This part joins a ball nut to the load that it moves, and stands on a riser carried by a guide block.

Take the screw axis and the seat of the nut's flange as datum. The nut's body is 28 mm in diameter and reaches 40 mm back from the seat. Six M5 x 20 screws hold the flange, on a 38 mm circle at 0, ±45, 135, 180 and 225° from horizontal, entering 10 mm.

The riser's top is 20 mm below the axis. A 4 mm dowel stands 5 mm out of it, 20 mm back from the seat. Around the dowel, four M4 screws come up on 26 mm along by 49 mm across and enter 11.2 mm.

The load sits on top with four M5 on 26 along by 46 across, same centre, entering 11 mm. Keep within 33 mm either side.

The screw decides where the nut lies, perhaps 0.2 mm off and slightly askew. Forces: 25 kg down, 1,330 N along the axis in a jam. 500 a year, indoors.

The nut must settle where the screw wants it, so this housing does not centre it. The bore is 28.5 mm, which leaves at least 0.25 mm all round. The dowel enters a 4.1 mm hole and acts as a pivot, so the housing can turn square to the flange before its screws are tightened. Thrust passes through the flange face and six M5 threads.

It is milled from 6061-T6 bar, 62 x 40 x 40 mm. Bore, flange face and underside are cut in one set-up, because their squareness decides whether the nut runs free. The finish is clear anodising.

The 40 mm length matches the nut's body. The 62 mm width puts material around the outer screws at 24.5 mm from the axis. The M5 and M4 holes are blind, threaded 13 mm deep, which is more than any of the screws enters. Below the bore 5.75 mm of wall remains, enough for the dowel's 5 mm.

The part in build123d (millimetres):

```python
"""Nut housing. Along the screw; the SFU1605 flange bolts to the face at z = HOUSING_L, and +y is the load face."""

from math import cos, radians, sin, tan
from build123d import *

EDGE = 0.5  # edge break and lead-in
DRILL_POINT = 140
M4 = 4
M5 = 5
PITCH = {2.5: 0.45, 3: 0.5, 4: 0.7, 5: 0.8, 6: 1.0}
NUT_D = 28
NUT_PCD = 38
HOUSING_W, HOUSING_H, HOUSING_L, HOUSING_BEVEL = 62, 40, 40, 3.5
LOAD_PATTERN = (26, 46)
SEAT_PATTERN = (26, 49)  # its M4 screws come up through the riser
NUT_SEAT_D = NUT_D + 0.5  # the nut finds its place on the screw before its flange is tightened
M5_THREAD, M5_DRILL, M4_THREAD, M4_DRILL = 13, 15, 13, 16  # blind holes in the nut housing
DOWEL_SLIP = 4.1


def grid(dx, dy):
    return [(-dx / 2, -dy / 2), (dx / 2, -dy / 2), (dx / 2, dy / 2), (-dx / 2, dy / 2)]


def polar(radius, *angles):
    return [(radius * cos(radians(a)), radius * sin(radians(a))) for a in angles]


NUT_HOLES = polar(NUT_PCD / 2, -45, 0, 45, 135, 180, 225)
LOAD_HOLES = grid(*LOAD_PATTERN)
SEAT_HOLES = grid(*SEAT_PATTERN)
DOWN = (Align.CENTER, Align.CENTER, Align.MAX)


def rims(part, diameter, *heights):
    """The circular edges of that diameter about the z axis, at those heights."""
    return [e for e in part.edges().filter_by(GeomType.CIRCLE)
            if abs(2 * e.radius - diameter) < 1e-3 and any((e.arc_center - Vector(0, 0, z)).length < 1e-3 for z in heights)]


def outlines(part):
    """The outer edges of the lowest and the highest face."""
    faces = part.faces().sort_by(Axis.Z)
    return faces[0].outer_wire().edges() + faces[-1].outer_wire().edges()


def point_length(d):
    return d / 2 / tan(radians(DRILL_POINT / 2))


def blind_hole(d, depth, drill_d, drill_depth):
    """A tapped or reamed hole below z = 0, over its deeper drilled hole."""
    with BuildPart() as hole:
        with BuildSketch(Plane.XZ):
            Polygon((0, 0), (0, -drill_depth - point_length(drill_d)), (drill_d / 2, -drill_depth), (drill_d / 2, -depth), (d / 2, -depth), (d / 2, 0), align=None)
        revolve(axis=Axis.Z)
    return hole.part


tapped = blind_hole(M5, M5_THREAD, M5 - PITCH[M5], M5_DRILL)
seat_hole = blind_hole(M4, M4_THREAD, M4 - PITCH[M4], M4_DRILL)
top, bottom = (Plane((0, side * HOUSING_H / 2, HOUSING_L / 2), x_dir=(0, 0, 1), z_dir=(0, side, 0)) for side in (1, -1))
with BuildPart() as housing:
    with BuildSketch() as section:
        Rectangle(HOUSING_W, HOUSING_H)
        chamfer(section.vertices().group_by(Axis.Y)[-1], HOUSING_BEVEL)
        chamfer(section.vertices().group_by(Axis.Y)[0], 2 * EDGE)
    extrude(amount=HOUSING_L)
    Hole(NUT_SEAT_D / 2)
    chamfer(outlines(housing) + rims(housing, NUT_SEAT_D, 0, HOUSING_L), EDGE)
    with Locations(*[(x, y, HOUSING_L) for x, y in NUT_HOLES]):
        add(tapped, mode=Mode.SUBTRACT)
    with Locations(top):
        with Locations(*LOAD_HOLES):
            add(tapped, mode=Mode.SUBTRACT)
    with Locations(bottom):
        Cylinder(DOWEL_SLIP / 2, HOUSING_H / 2, align=DOWN, mode=Mode.SUBTRACT)
        with Locations(*SEAT_HOLES):
            add(seat_hole, mode=Mode.SUBTRACT)

result = housing.part
```
